Close the rear of a robot's servo motor against dust and splashes, to IP54, with a lid that a workshop can take off to reach the resolver. The body is 60 mm square and ends in a flat face with a 49 mm bore and four M3 threads, 7 mm deep, at 90° on a 54.6 mm circle, each 30° anticlockwise from the middle of a side as seen from behind; a window for cables opens into the bore 7 mm in from that face. The shaft turns at up to 6,000 rpm and ends only 0.3 mm inside the face. There is 23 mm of free room behind, and 1,500 motors are built a year.

A lid with a spigot seals on the bore, so the seal doesn't depend on how hard the screws pull. I turn it from aluminium bar. The spigot is 48.94 mm across and 3.5 mm long, with a groove for a 1 mm O-ring, and it stops 3.5 mm short of the cable window.

The shaft's end is too close for a flat inner face. A recess 0.8 mm deep raises the gap from 0.3 to 1.1 mm and leaves 1.7 mm of metal in the middle of the 2.5 mm plate.

A round plate wide enough for the screws would be about 62.6 mm across and overhang the 60 mm body. The disc is therefore 53 mm, with four milled ears of 4 mm radius round the screws. Countersunk M3 x 8 screws lie flush and hold in 5.5 mm of thread.

CAD program (FreeCAD, mm):

```python
"""Rear cover."""

import math

import FreeCAD as App
import Part
from FreeCAD import Vector

CLEARANCE = {2.5: 2.9, 3: 3.4, 4: 4.5}
EDGE = 0.3
SPIGOT_PLAY = 0.02
RING_GROOVE_W = 1.5
RING_GROOVE_DEPTH = 0.75
ROOM_D = 49
COVER_D, COVER_T, COVER_SPIGOT_H, COVER_HOLLOW_D, COVER_RECESS = 53, 2.5, 3.5, 44, 0.8
COVER_R, COVER_ANGLES, COVER_EAR_R, COVER_BLEND = 27.3, (30, 120, 210, 300), 4, 4
SINK_D = 6.72


def polar(radius, angle, z=0):
    return Vector(radius * math.cos(math.radians(angle)), radius * math.sin(math.radians(angle)), z)


def ring(radius, angles, z=0):
    return [polar(radius, a, z) for a in angles]


def ring_groove(radius, middle):
    """An O-ring's groove in a spigot, as a ring to cut away."""
    front, floor = middle - RING_GROOVE_W / 2, radius - RING_GROOVE_DEPTH
    outer = Part.makeCylinder(radius + 1, RING_GROOVE_W, Vector(0, 0, front))
    return outer.cut(Part.makeCylinder(floor, RING_GROOVE_W, Vector(0, 0, front)))


def cover_outline():
    disc_r = COVER_D / 2
    # The blends touch the disc and the ear from outside
    reach, span = disc_r + COVER_BLEND, COVER_EAR_R + COVER_BLEND
    turn = math.degrees(math.acos((reach**2 + COVER_R**2 - span**2) / (2 * reach * COVER_R)))
    step = 360 / len(COVER_ANGLES)

    edges = []
    for a in COVER_ANGLES:
        ear = polar(COVER_R, a)
        blends = []
        for angle in (a - turn, a + turn):
            centre = polar(reach, angle)
            on_disc = polar(disc_r, angle)
            on_ear = ear + (centre - ear) * (COVER_EAR_R / span)
            inward = (on_disc - centre) + (on_ear - centre)
            inward.normalize()
            blends.append((on_disc, centre + inward * COVER_BLEND, on_ear))
        before, after = blends
        edges += [
            Part.Arc(before[0], before[1], before[2]).toShape(),
            Part.Arc(before[2], polar(COVER_R + COVER_EAR_R, a), after[2]).toShape(),
            Part.Arc(after[2], after[1], after[0]).toShape(),
            Part.Arc(after[0], polar(disc_r, a + step / 2), polar(disc_r, a + step - turn)).toShape(),
        ]
    return Part.Face(Part.Wire(edges))


spigot, hollow = (ROOM_D - 3 * SPIGOT_PLAY) / 2, COVER_HOLLOW_D / 2
cover = cover_outline().extrude(Vector(0, 0, COVER_T))
cover = cover.multiFuse([
    Part.makeCylinder(spigot, COVER_SPIGOT_H - EDGE, Vector(0, 0, EDGE - COVER_SPIGOT_H)),
    Part.makeCone(spigot - EDGE, spigot, EDGE, Vector(0, 0, -COVER_SPIGOT_H)),
]).removeSplitter()
cover = cover.cut(ring_groove(spigot, -COVER_SPIGOT_H / 2))
cover = cover.cut(Part.makeCylinder(hollow, COVER_SPIGOT_H + COVER_RECESS, Vector(0, 0, -COVER_SPIGOT_H)))

hole_r, sink_r = CLEARANCE[3] / 2, SINK_D / 2
sink_depth = sink_r - hole_r  # 90 degree countersink
for p in ring(COVER_R, COVER_ANGLES):
    cover = cover.cut(Part.makeCylinder(hole_r, COVER_T, p))
    cover = cover.cut(Part.makeCone(hole_r, sink_r, sink_depth, p + Vector(0, 0, COVER_T - sink_depth)))

result = cover
Part.show(result)
```
